- One of two runners that a 5.4 kg battery pack slides in on, through a hatch at the back of a mobile robot.
- Datum: the floor plate's top; y runs rearward from the robot's axis.
- The pack is 210 wide and 160 long, and ends its travel at y 46 to 206. Its underside must run 6 above the plate, to clear a hatch sill 4 high.
- Runners are centred 80 to each side of the middle.
- The plate, 10 thick, has M4 threads at y 66 and y 126 for each runner.
- Nothing may stand above the sliding face.
- Dry indoor use; the pack is changed by hand. 600 a year.

Six millimetres of height and a straight run are all that is needed, so I use 20 × 6 mm aluminium flat bar, sawn to the pack's 160 mm. It supports the pack from end to end and holds it 2 mm over the sill. The load is small: 5.4 kg is 53 N, shared by two runners.

Two M4 countersunk screws go into the plate's threads. Their heads lie 1.5 mm below the top, so the pack can't catch on them, and about 2 mm of bar is left under each head. The holes are drilled and countersunk from above.

Tumbling takes off the saw burrs, which would otherwise scrape the pack. No coating is used on the sliding face.

CAD program (CadQuery, mm):

```python
"""Battery skid. Lifts the pack over the hatch's sill.

z is measured from the ground, so the floor plate's top is at 80; x is measured from the runner's own middle.
"""

import cadquery as cq

CHASSIS_TOP = 80
BATTERY = (210, 160, 67)
BATTERY_Y = 126
BATTERY_Z = 86
SKID_W = 20
SKID_SINK = 1.5
SKID_SCREWS_Y = (66, 126)
CLEAR = {3: 3.4, 4: 4.5, 5: 5.5, 6: 6.6, 8: 9}
SUNK_HEAD = {3: 6.72, 4: 8.96, 6: 13.44}  # ISO 10642

skid = (
    cq.Workplane("XY", origin=(0, BATTERY_Y, CHASSIS_TOP))
    .box(SKID_W, BATTERY[1], BATTERY_Z - CHASSIS_TOP, centered=(True, True, False))
    .faces(">Z")
    .workplane(origin=(0, 0, BATTERY_Z))
    .pushPoints([(0, y) for y in SKID_SCREWS_Y])
    # the heads sit SKID_SINK below the top, so the 90 degree sink opens wider there
    .cskHole(CLEAR[4], SUNK_HEAD[4] + 2 * SKID_SINK, 90)
)

result = skid
```
